A rover's lithium-ion pack lies in a bay that opens downward, and this part shuts it in. The datum is the bay's rim, at the bay's centre, with y rearward.
- Bay: 76 x 70 mm inside, walls 1.6 mm. The body's rear wall continues below the rim, with its inner face at y 35.
- M3 inserts in the rim at x ±43.6, y ±31.5, in four corner posts. Each post is 8 mm wide and 9 mm long, and stands outside the bay's side wall, flush with its end.
- A nest for the pack's plug, 16.6 x 5.8 mm, opens at y -39.5 and has to be shut too.
- Pack: 196 g, its underside 2 mm inside the rim. Two foam strips, 60 x 10 x 3 mm, at y ±23 press on it.
- The body's lower edge is 8.7 mm below the rim; nothing may hang lower, screw heads included.
- In a drop the pack pushes outward with 100 N, and must stay in.
- Quantity: one a year.

The drop decides the thickness. Each foam strip passes on 50 N over 60 mm, between screws 87 mm apart, which bends half the cover with about 715 N mm. At 3 mm thick that is some 14 MPa, well within PETG, and each screw carries 25 N. With 3 mm screw heads it reaches 6 mm below the rim, inside the 8.7 mm allowed.

The outline follows the bay, its corner posts and the plug's nest, so one plate shuts both. At the rear it stops 0.3 mm short of the body's wall.

A lip 1.2 mm high locates it in the bay, with 0.3 mm of play at the sides and 0.6 mm at the ends. It stays 0.8 mm clear of the pack, and the foam strips lie inside it.

A flat plate with a low lip prints easily on its outer face. The edges have small chamfers, and the four screw holes are plain.

The model, in FreeCAD:

```python
"""Battery cover. Shuts the pack and its plug in; z = 0 is the bay's rim, and the bay's centre is at y = 67"""

import FreeCAD as App
import Part
from FreeCAD import Vector

SIDES = (-1, 1)
M3_CLEAR = 3.4
PUSH_FIT = 0.3
CHASSIS_W = 150
REAR_Y = 105
WALL = 3
BAY_W = 76
BAY_L = 70
BAY_WALL = 1.6
BAY_POST = (8, 9)
BAY_Y = REAR_Y - WALL - BAY_L / 2
COVER_T = 3
COVER_LIP = 1.2
COVER_PITCH = 63
LEAD_IN = 0.3
XT30 = (5.2, 10.2)
XT30_L = 16
NEST_W = XT30[0] + 2 * PUSH_FIT
NEST_L = XT30_L + 2 * PUSH_FIT
NEST_Y = BAY_Y - BAY_L / 2 - BAY_WALL - NEST_W / 2


def corners(size, x=0, y=0):
    """The four corners of a rectangle about x, y."""
    return [(x + i * size[0] / 2, y + j * size[1] / 2) for j in SIDES for i in SIDES]


BAY_POST_SPAN = BAY_W + 2 * BAY_WALL + BAY_POST[0]
COVER_SCREWS = corners((BAY_POST_SPAN, COVER_PITCH), 0, BAY_Y)


def block(width, length, height, x=0, y=0):
    """A box on z = 0, centred about x, y."""
    return Part.makeBox(width, length, height, Vector(x - width / 2, y - length / 2, 0))


def round_corners(shape, radius):
    """Fillet all the upright edges."""
    upright = [e for e in shape.Edges if abs(e.Vertexes[0].Z - e.Vertexes[-1].Z) > 0.1]
    return shape.makeFillet(radius, upright)


def bay_outline(height):
    """The battery bay with its four posts, and in front the nest for the pack's plug."""
    bay = block(BAY_W + 2 * BAY_WALL, BAY_L + 2 * BAY_WALL, height, 0, BAY_Y)
    nest = block(NEST_L + 2 * BAY_WALL, NEST_W + 2 * BAY_WALL, height, 0, NEST_Y)
    posts = [
        block(BAY_POST[0], BAY_POST[1], height, x, y)
        for x, y in corners((BAY_POST_SPAN, BAY_L + 2 * BAY_WALL - BAY_POST[1]), 0, BAY_Y)
    ]
    return round_corners(bay.multiFuse([nest] + posts).removeSplitter(), 1)


cover = bay_outline(COVER_T).translated(Vector(0, 0, -COVER_T))
cover = cover.cut(
    Part.makeBox(
        CHASSIS_W, WALL, COVER_T + 2,
        Vector(-CHASSIS_W / 2, REAR_Y - WALL - PUSH_FIT, -COVER_T - 1),
    )
)
cover = cover.makeChamfer(LEAD_IN, [e for e in cover.Edges if e.CenterOfMass.z < -COVER_T + 0.01])

# A lip locates it in the bay
lip = round_corners(block(BAY_W - 2 * PUSH_FIT, BAY_L - 4 * PUSH_FIT, COVER_LIP, 0, BAY_Y), 3)
lip = lip.cut(round_corners(block(BAY_W - 4 * BAY_WALL, BAY_L - 4 * BAY_WALL, COVER_LIP, 0, BAY_Y), 1))
lip = lip.makeChamfer(LEAD_IN, [e for e in lip.Edges if e.CenterOfMass.z > COVER_LIP - 0.01])
cover = cover.fuse(lip).removeSplitter()

for x, y in COVER_SCREWS:
    cover = cover.cut(Part.makeCylinder(M3_CLEAR / 2, COVER_T + 2, Vector(x, y, -COVER_T - 1)))

result = cover
Part.show(result)
```
